300 a year, two in each robot. This gear sits on a servo motor's shaft and drives the first reduction of a wrist axis.

Distances are from the motor's mounting face. The shaft is 19 mm across, ends at 35 mm and has a shoulder at 5 mm. It carries a 6 × 6 × 25 mm key centred at 20 mm, and an M6 thread in its end. The mating wheel has 84 teeth, module 1.5, 20° pressure angle; its centre is 96 mm from the shaft's axis and its teeth lie from 48 to 62 mm. On one of the two axes, the other axis's wheel, with the same teeth and the same centre, turns beside the gear's hub; its teeth lie from 18 to 32 mm.

The motor must come out with the gear still on it, through its own 70 mm pilot bore. Peak torque is 9.6 N m, and the motor runs at up to 4,700 rpm in both directions. The teeth run in gear oil.

The centre distance fixes the tooth count: 2 × 96 / 1.5 − 84 = 44. The tip circle is then 69 mm, which passes the 70 mm bore. Where the other axis's wheel stands in the way, the gear's teeth slide out through that wheel's gaps, once the motor is turned a little to line them up.

The wheel's teeth start 13 mm beyond the shaft's end. So the gear has a 34 mm hub from the shoulder at 5 mm out to 47 mm, and carries its 16 mm wide teeth from there to 63 mm. They overlap the wheel by 1 mm on each side. The hub clears the other axis's wheel, 129 mm across its tips, by 96 − 64.5 − 17 = 14.5 mm. An end washer on the far face lets an M6 screw clamp the gear against the shoulder.

Peak tooth force is 9.6 / 0.033 = 290 N. This bends the teeth at about 35 MPa, so tempered 42CrMo4 does without case hardening. The blank is turned, its 19 mm bore ground, and the teeth are hobbed last, so no quench distorts them. Above the keyway, 34 / 2 − 9.5 − 2.8 = 4.7 mm of hub is left.

CAD program (CadQuery, mm):

```python
"""Pinion."""

import math
import cadquery as cq

KEY_WIDTH, KEY_RISE = 6, 2.8  # DIN 6885; rise: the depth in the hub
SHAFT = 19
SPUR_MODULE = 1.5
PINION_TEETH = 44
BACKLASH = 0.12
PINION_HUB, PINION_SPAN = 34, (5, 47, 63)  # from the motor's face
CHAMFER = 0.5


def sin(degrees):
    return math.sin(math.radians(degrees))


def cos(degrees):
    return math.cos(math.radians(degrees))


def tan(degrees):
    return math.tan(math.radians(degrees))


def polar(r, angle):
    return (r * cos(angle), r * sin(angle))


def half_tooth(module, teeth, r):
    """Half the angle that an involute tooth takes at radius r, in degrees."""
    angle = math.acos(min(module * teeth / 2 * cos(20) / r, 1))
    return math.degrees((math.pi / 2 - BACKLASH / module) / teeth + tan(20) - math.radians(20) - math.tan(angle) + angle)


def gear(workplane, module, teeth):
    """Draws the outline of the teeth on the workplane."""
    root, tip = module * (teeth / 2 - 1.25), module * (teeth / 2 + 1)
    radii = (root, (root + tip) / 2, tip)
    corners = [[polar(r, 360 * k / teeth + side * half_tooth(module, teeth, r)) for r in radii[::-side]] for k in range(teeth) for side in (-1, 1)]
    sketch = workplane.moveTo(*corners[0][0]).threePointArc(*corners[0][1:])
    for start, middle, end in corners[1:]:
        sketch = sketch.lineTo(*start).threePointArc(middle, end)
    return sketch.close()


start, shoulder, end = PINION_SPAN
hub = PINION_HUB / 2
tip = SPUR_MODULE * (PINION_TEETH / 2 + 1)
bore = SHAFT / 2

# The blank, with a chamfer on each outside corner
blank = (
    cq.Workplane("XZ")
    .polyline([
        (hub - CHAMFER, start),
        (hub, start + CHAMFER),
        (hub, shoulder),
        (tip - CHAMFER, shoulder),
        (tip, shoulder + CHAMFER),
        (tip, end - CHAMFER),
        (tip - CHAMFER, end),
        (bore + CHAMFER, end),
        (bore, end - CHAMFER),
        (bore, start + CHAMFER),
        (bore + CHAMFER, start),
    ])
    .close()
    .revolve(360, (0, 0), (0, 1))
)

# The gaps between the teeth
rim = cq.Workplane("XY").workplane(offset=shoulder).circle(SPUR_MODULE * (PINION_TEETH / 2 + 3))
gaps = gear(rim, SPUR_MODULE, PINION_TEETH).extrude(end - shoulder)

keyway = (
    cq.Workplane("XY")
    .box(bore + KEY_RISE, KEY_WIDTH, end - start, centered=(False, True, False))
    .translate((0, 0, start))
)

result = blank.cut(gaps).cut(keyway)
```
